The switch box on a robot's pedestal needs a bottom and two ends. Measure from the middle of its underside, which lies on the pedestal's top; x runs along the box.

The lid is a folded channel that gives the top and both long sides, and is welded to this part. It is 206 mm long and 101 mm wide inside, and its roof's underside is 76.5 mm up. Two switches hang in it at x = 38 and −44. Their contact blocks, 40 × 30 mm with 3 mm corners, are pushed up from below after the box is closed, and their leads go down into the pedestal. Two M5 screws come up through the pedestal at x = ±87, y = 20, and must find threads in the box. Someone may knock it sideways with 100 N at 100 mm height. Cleanroom; 300 yearly.

Bottom and ends come from one strip of stainless 304, 1.5 mm thick, cut by laser and folded up at both ends. With the channel-shaped lid it encloses the box, but for a 1.5 mm slit over each end.

It is 206 mm long, flush with the lid, and 100.8 mm wide, so it slides between the lid's sides with 0.1 mm each. The ends rise to 75 mm and stay 1.5 mm under the roof.

A contact block measures 48 mm across its rounded corners, so two 56 mm holes let the blocks through from below with their leads.

The sheet is too thin to tap for M5. Two 6.4 mm holes take pressed-in nuts instead. A knock makes 10 Nm; with 32 mm from the screws to the nearer edge, each nut is pulled by about 160 N. Tumbling takes the burrs off before hands and leads touch the edges.

The part in build123d (millimetres):

```python
"""Box tray."""

from collections import namedtuple
from build123d import *

POINT = 0.3  # length of a drill's point, in diameters
WAYS = {"+X": (1, 0, 0), "-X": (-1, 0, 0), "+Y": (0, 1, 0), "-Y": (0, -1, 0), "+Z": (0, 0, 1), "-Z": (0, 0, -1)}
MIDDLE = ((0, 0),)


def face(way, x=0, y=0, z=0):
    """The plane through a point that looks the given way. Its x is the piece's x, or the piece's y on an end face."""
    return Plane((x, y, z), x_dir=(0, 1, 0) if "X" in way else (1, 0, 0), z_dir=WAYS[way])


def grid(xs, ys):
    return [(x, y) for x in xs for y in ys]


def both(size):
    return -size, size


def outline(points):
    """A flat face through corners (x, y), or (x, y, radius) where they are rounded."""
    flat = Face(Wire.make_polygon([p[:2] for p in points]))
    for x, y, radius in (p for p in points if len(p) == 3):
        flat = flat.fillet_2d(radius, [flat.vertices().sort_by_distance((x, y, 0))[0]])
    return flat if flat.normal_at().Z > 0 else -flat


def revolved(profile, at=Plane.XY):
    """A profile (radius, height) revolved about the plane's z."""
    return Solid.revolve(outline(profile).moved(Plane.XZ.location), 360, Axis.Z).moved(at.location)


def extruded(points, low, high, at=Plane.XY):
    return Solid.extrude(outline(points), (0, 0, high - low)).moved(at.location * Pos(0, 0, low))


def cut(*solids):
    add(list(solids), mode=Mode.SUBTRACT)


class Drilled(namedtuple("Drilled", "name at d depth spots over", defaults=(MIDDLE, 0))):
    def solids(self):
        r = self.d / 2
        tool = revolved([(0, -self.depth - POINT * self.d), (r, -self.depth), (r, self.over), (0, self.over)])
        return [tool.moved(at) for at in places(self)]


def places(feature, lift=0):
    return [feature.at.location * Pos(x, y, lift) for x, y in feature.spots]


def features(*listed):
    return {f.name: f for f in listed}


def machine(cuts):
    for feature in cuts.values():
        cut(*feature.solids())


SHEET = 1.5
BOX_SIZE = (206, 104, 78)
TRAY_SCREWS, SWITCHES = grid(both(87), [20]), {"Emergency stop": 38, "Key switch": -44}
SWITCH_SPOTS, CONTACT_WAY = grid(SWITCHES.values(), [0]), 56


class Strip(namedtuple("Strip", "corners thick half holes", defaults=((),))):
    """Sheet folded at right angles along a middle line in the XZ plane, with an inner radius of one thickness; half its width lies to each side."""

    def solid(self):
        line = [Vector(p) for p in self.corners]
        ways = [(b - a).normalized() for a, b in zip(line, line[1:])]
        sides = []
        for side in (1, -1):
            edge = []
            for p, a, b in zip(line, ways[:1] + ways, ways + ways[-1:]):
                turn, mitre = round(a.cross(b).Z), (a + b) / (1 + a.dot(b))
                corner = p + Vector(-mitre.Y, mitre.X) * side * self.thick / 2
                edge.append((corner.X, corner.Y, self.thick * (1 if turn == side else 2)) if turn else (corner.X, corner.Y))
            sides += edge[::side]
        return extruded(sides, *both(self.half), Plane.XZ)


BOX_X = (BOX_SIZE[0] - SHEET) / 2
BOX_Y = (BOX_SIZE[1] - SHEET) / 2
MID_SHEET = SHEET / 2
CLINCH_HOLE, TRAY_TOP = 6.4, BOX_SIZE[2] - 2 * SHEET
TRAY = Strip([(-BOX_X, TRAY_TOP), (-BOX_X, MID_SHEET), (BOX_X, MID_SHEET), (BOX_X, TRAY_TOP)], SHEET, BOX_Y - MID_SHEET - 0.1,
             (Drilled("nuts", face("+Z", z=SHEET), CLINCH_HOLE, 2, TRAY_SCREWS), Drilled("ways for the contacts", face("+Z", z=SHEET), CONTACT_WAY, 2, SWITCH_SPOTS)))
strip = TRAY

with BuildPart() as part:
    add(strip.solid())
    machine(features(*strip.holes))

result = part.part
```
